This part closes the motor space of a robot's wrist joint, holds the motor's rear bearing and carries the brake. Datum: its seat on the housing's sleeve, z towards the brake.

- Sleeve: 57 mm bore, 74 mm outside, four M3×16 screws on 67 mm at 45°.
- Bearing: 37 mm outside, 7 mm wide, front face at z = −2.5. A wave washer behind it gives 60 N when held at 2 mm.
- Brake: 48 mm outside, seat at z = 9, a 30 mm register 1.5 mm deep, three M2.5×16 screws on 42 mm at 30°, 150° and 270°, 11 mm of each inside the brake. Torque 0.8 N m.
- Three M3 pillars for a circuit board on 62 mm at 60°, 180° and 300°.
- The motor's plug needs a 16 × 6 mm passage at radius 23.8 mm, 240°.
- Chips and dirt must stay out of the motor.
- 3,000 a year.

What matters is that bearing and brake share the sleeve's axis. Both seats and the pilot are turned, so the part is a disc of 6061-T6, drilled afterwards and anodised.

A 2.5 mm pilot centres it in the 57 mm bore. The bearing's pocket is 9 mm deep: 7 mm for the bearing and 2 mm for the washer, which fixes the 60 N preload with no shims. A 2.5 mm lip behind the washer takes that force, and its 30 mm bore is also the brake's register.

The plate is 9 mm thick above its seat. An M3×16 then has 7 mm left for the housing. The threads for brake and pillars are 6.5 mm deep and blind, so no chips fall through into the motor.

A round-ended slot of 16 × 6 mm passes the plug between the bearing's pocket and the pilot's edge, where 2.3 mm of wall is left on the inside and about 1.2 mm on the outside. The brake then covers the slot's inner 3.2 mm, so the plug goes through before the brake is fitted.

The brake alone doesn't keep dirt out of the motor: beside it a gap of about 3 mm stays open round the leads. So a piece of closed-cell silicone foam, 17 × 7 mm and 10 mm thick, fills the slot; one is ordered with each plate. It is 1 mm longer and wider than the slot, so it grips, and it stands the heat of the windings close below. It is slit from its outer side for the leads, and is pressed in, flush with the brake's seat, once the plug is through and before the brake is fitted. The brake's edge then keeps it from working out.

CAD program (FreeCAD, mm):

```python
"""Small bearing plate. Its seat on the sleeve, the brief's z = 0, lies at z = 72 here."""

import math
import FreeCAD as App
import Part
from FreeCAD import Vector

stator = 60
window_r = 23.8
bearing = 37
sleeve, sleeve_d = 72, 74
plate_pcd, plate_m = 67, 3
brake_pcd, brake_m = 42, 2.5
SPIGOT_PLAY = 0.04
LEAD_IN = 0.5
PILOT = 2.5
PLATE_T = 9
BEARING_W = 7
WAVE_H = 2
PLATE_ANGLES = (45, 135, 225, 315)
PILLAR_ANGLES = (60, 180, 300)
BRAKE_ANGLES = (30, 150, 270)
LEAD_WINDOW = (16, 6)  # once the motor's plug is through, slit silicone foam, 17 x 7 x 10, fills it
pillar_r = 31
MOTOR_PLUG_AT = 240
pilot_d = stator - 3
brake_pilot = bearing - 7
plate_top = sleeve + PLATE_T
PITCH = {2.5: 0.45, 3: 0.5}
CLEAR = {3: 3.4}


def turn(angle):
    return App.Placement(Vector(0, 0, 0), App.Rotation(Vector(0, 0, 1), angle))


def ring_of(r, z, angles):
    """Places on a circle, looking up."""
    return [turn(a) * App.Placement(Vector(r, 0, z), App.Rotation()) for a in angles]


def broken(profile):
    """A profile of (r, z) or (r, z, chamfer), with its chamfers cut."""
    points = []
    for k, p in enumerate(profile):
        if len(p) == 2:
            points.append(p)
            continue
        for q in (profile[k - 1], profile[(k + 1) % len(profile)]):
            share = p[2] / math.dist(p[:2], q[:2])
            points.append((p[0] + (q[0] - p[0]) * share, p[1] + (q[1] - p[1]) * share))
    return points


def section(profile):
    """The half section of a round piece, on the XZ plane."""
    points = [Vector(r, 0, z) for r, z in broken(profile)]
    return Part.Face(Part.makePolygon(points + points[:1]))


def revolved(profile):
    return section(profile).revolve(Vector(0, 0, 0), Vector(0, 0, 1), 360)


def clearance(m):
    return Part.makeCylinder(CLEAR[m] / 2, PLATE_T + 2, Vector(0, 0, -PLATE_T - 1))


def tapped(m, tap_depth):
    r = round(m - PITCH[m], 2) / 2
    depth = tap_depth + 2 * PITCH[m]
    return revolved([(0, 0.3), (m / 2, 0.3), (m / 2, -tap_depth), (r, -tap_depth), (r, -depth), (0, -depth - 0.6 * r)])


def bearing_plate_profile():
    low, pilot, floor = sleeve - PILOT, (pilot_d - SPIGOT_PLAY) / 2, sleeve - PILOT + BEARING_W + WAVE_H
    return [(bearing / 2, low, LEAD_IN), (pilot, low, LEAD_IN), (pilot, sleeve), (sleeve_d / 2, sleeve), (sleeve_d / 2, plate_top, LEAD_IN),
            (brake_pilot / 2, plate_top), (brake_pilot / 2, floor), (bearing / 2, floor)]


def lead_window():
    """Its x runs along the circle."""
    return turn(MOTOR_PLUG_AT) * App.Placement(Vector(window_r, 0, plate_top), App.Rotation(Vector(0, 0, 1), 90))


def slot(length, width):
    r = width / 2
    x = length / 2 - r
    return Part.Face(Part.Wire([
        Part.LineSegment(Vector(-x, -r, 0), Vector(x, -r, 0)).toShape(),
        Part.Arc(Vector(x, -r, 0), Vector(x + r, 0, 0), Vector(x, r, 0)).toShape(),
        Part.LineSegment(Vector(x, r, 0), Vector(-x, r, 0)).toShape(),
        Part.Arc(Vector(-x, r, 0), Vector(-x - r, 0, 0), Vector(-x, -r, 0)).toShape(),
    ]))


def bearing_plate_holes():
    rows = [(clearance(plate_m), ring_of(plate_pcd / 2, plate_top, PLATE_ANGLES)),
            (tapped(brake_m, 6.5), ring_of(brake_pcd / 2, plate_top, BRAKE_ANGLES)),
            (tapped(3, 6.5), ring_of(pillar_r, plate_top, PILLAR_ANGLES))]
    return [tool.transformed(at.toMatrix()) for tool, places in rows for at in places]


disc = revolved(bearing_plate_profile())
window = slot(*LEAD_WINDOW).extrude(Vector(0, 0, -PLATE_T - PILOT))
disc = disc.cut(window.transformed(lead_window().toMatrix()))
for hole in bearing_plate_holes():
    disc = disc.cut(hole)

result = disc
Part.show(result)
```
